This plate is the backbone of a small quadcopter; we need 300 a year. Datum is the point midway between the four rotors, x toward the tail, in mm.

Four arms, 16 wide, lie on top at 60° to x. Each has an M3 screw at (±47.9, ±26.9) and a press nut with a 4.2 shank, from below, at (±39.9, ±13.0). Each rotor lifts 13 N at (±94.4, ±107.4).

Other M3 screws: power board posts at (±22.5, ±22.5); a mast foot on a 20 square round (-63.7, 0); a camera bracket at (-63.0, ±23.3). A computer stack hangs on 3.5 shoulder washers at x ±28.2, y -22.85 and 24.85. Its case ends at x = 44.5.

Sensor and data looms pass down just behind the mast, the computer's supply just behind the case. Users tie a radio receiver on behind x = 70. Dry use, and the unfused battery circuit runs close above.

The aircraft is built on this plate and bare joints lie above it, so I want an insulating sheet that is cheap to cut: phenolic laminate, 2 mm, routed in one outline.

It is 63 mm wide, which leaves 3 mm outside the arm screws' holes, and runs from -80 to 97 to take the mast in front and a tray behind. With two rotors pulling up at each end, the section across the middle sees at most 2 x 13 x 94 = 2,440 N mm. On 63 x 2 mm that makes 58 MPa; the laminate bears about 100.

The looms get a 9 x 10 mm window at x = -50.5. The supply's window starts at 46.5, clear of the case, and its slanted flanks follow the rear arms, 1.8 mm away. Five long slots in the tail take the receiver's ties, with a cross slot in front of them. Screw holes are 3.2 mm, those for the washers 3.6. The thinnest web, between a post's hole and a washer's, is 2.3 mm.

The part in FreeCAD (millimetres):

```python
"""Main plate."""

import math
import FreeCAD as App
import Part
from FreeCAD import Vector

SIDES = (-1, 1)
CORNERS = ((-1, -1), (-1, 1), (1, 1), (1, -1))  # front left, front right, rear right, rear left
M3_HOLE = 3.2
CLINCH_HOLE = 4.2
WHEELBASE, DIAGONAL = 286, 48.7  # the diagonal's angle to the long axis
MOTOR_X, MOTOR_Y = WHEELBASE / 2 * math.cos(math.radians(DIAGONAL)), WHEELBASE / 2 * math.sin(math.radians(DIAGONAL))
ARM_ANGLE = 60
HEADINGS = (180 + ARM_ANGLE, 180 - ARM_ANGLE, ARM_ANGLE, -ARM_ANGLE)
PLATE_T = 2
PLATE_W = 63
NOSE_X = -80
TAIL_X = 97
NOSE_R = 6
TAIL_R = 4
TRAY_SLOT_X, TRAY_SLOT_L, TRAY_SLOT_W, TRAY_SLOT_YS = 82.4, 17.8, 2.5, (-23.5, -10.6, 0, 10.6, 23.5)
CROSS_SLOT_X, CROSS_SLOT_L, SLOT_W = 65, 32.6, 3
TAIL_WINDOW = ((46.5, -5, 1.5), (51.5, -13.5, 1.5), (55.5, -13.5, 1.5), (55.5, 13.5, 1.5), (51.5, 13.5, 1.5), (46.5, 5, 1.5))
NOSE_WINDOW_X, NOSE_WINDOW_L, NOSE_WINDOW_W = -50.5, 9, 10  # cable way
ARM_POST = -93
ARM_SCREW = -109
POWER_PITCH = 45
STACK_L = 56.4
STACK_W = 47.7
STACK_Y = 1
BUSH_HOLE = 3.6
CAMERA_X = -67.5
HANGER_X = 4.5
HANGER_Y = 23.3
MAST_X = -63.7
FOOT_PITCH = 20
ARMS = [App.Placement(Vector(sx * MOTOR_X, sy * MOTOR_Y, 0), App.Rotation(Vector(0, 0, 1), heading)) for (sx, sy), heading in zip(CORNERS, HEADINGS)]
POSTS = [tuple(arm.multVec(Vector(ARM_POST, 0, 0)))[:2] for arm in ARMS]
ROOT_SCREWS = [tuple(arm.multVec(Vector(ARM_SCREW, 0, 0)))[:2] for arm in ARMS]
POWER_HOLES = [(sx * POWER_PITCH / 2, sy * POWER_PITCH / 2) for sx, sy in CORNERS]
STACK_HOLES = [(sx * STACK_L / 2, STACK_Y + sy * STACK_W / 2) for sx, sy in CORNERS]
FOOT_HOLES = [(sx * FOOT_PITCH / 2, sy * FOOT_PITCH / 2) for sx, sy in CORNERS]


def outline(corners):
    """A polygon whose corners (x, y, radius) are rounded."""
    points = [Vector(x, y, 0) for x, y, radius in corners]
    arcs = []
    for i, (x, y, radius) in enumerate(corners):
        corner = points[i]
        back = (points[i - 1] - corner).normalize()
        ahead = (points[(i + 1) % len(points)] - corner).normalize()
        half = back.getAngle(ahead) / 2
        setback = radius / math.tan(half)
        middle = corner + (back + ahead).normalize() * (radius / math.sin(half) - radius)
        arcs.append((corner + back * setback, middle, corner + ahead * setback))
    edges = []
    for i, (start, middle, end) in enumerate(arcs):
        edges.append(Part.Arc(start, middle, end).toShape())
        edges.append(Part.LineSegment(end, arcs[(i + 1) % len(arcs)][0]).toShape())
    return Part.Face(Part.Wire(edges))


def slot(length, width):
    """A slot along x, centred on the origin, with its overall length."""
    r = width / 2
    x = length / 2 - r
    return Part.Face(Part.Wire([
        Part.LineSegment(Vector(-x, -r, 0), Vector(x, -r, 0)).toShape(),
        Part.Arc(Vector(x, -r, 0), Vector(x + r, 0, 0), Vector(x, r, 0)).toShape(),
        Part.LineSegment(Vector(x, r, 0), Vector(-x, r, 0)).toShape(),
        Part.Arc(Vector(-x, r, 0), Vector(-x - r, 0, 0), Vector(-x, -r, 0)).toShape(),
    ]))


def disc(d, z0, z1, at):
    """Upright cylinders between two heights."""
    return [Part.makeCylinder(d / 2, abs(z1 - z0), Vector(x, y, min(z0, z1))) for x, y in at]


side = PLATE_W / 2
plate = outline([(NOSE_X, -side, NOSE_R), (TAIL_X, -side, TAIL_R), (TAIL_X, side, TAIL_R), (NOSE_X, side, NOSE_R)]).extrude(Vector(0, 0, PLATE_T))

windows = [slot(TRAY_SLOT_L, TRAY_SLOT_W).translated(Vector(TRAY_SLOT_X, y, 0)) for y in TRAY_SLOT_YS]
windows.append(slot(CROSS_SLOT_L, SLOT_W).rotated(Vector(0, 0, 0), Vector(0, 0, 1), 90).translated(Vector(CROSS_SLOT_X, 0, 0)))
windows.append(outline([(NOSE_WINDOW_X + sx * NOSE_WINDOW_L / 2, sy * NOSE_WINDOW_W / 2, 2) for sx, sy in reversed(CORNERS)]))
windows.append(outline(TAIL_WINDOW))
cuts = [window.extrude(Vector(0, 0, PLATE_T)) for window in windows]
cuts += disc(M3_HOLE, 0, PLATE_T, [*POSTS, *POWER_HOLES, *[(MAST_X + x, y) for x, y in FOOT_HOLES], *[(CAMERA_X + HANGER_X, s * HANGER_Y) for s in SIDES]])
cuts += disc(BUSH_HOLE, 0, PLATE_T, STACK_HOLES)
cuts += disc(CLINCH_HOLE, 0, PLATE_T, ROOT_SCREWS)

result = plate.cut(cuts)
Part.show(result)
```
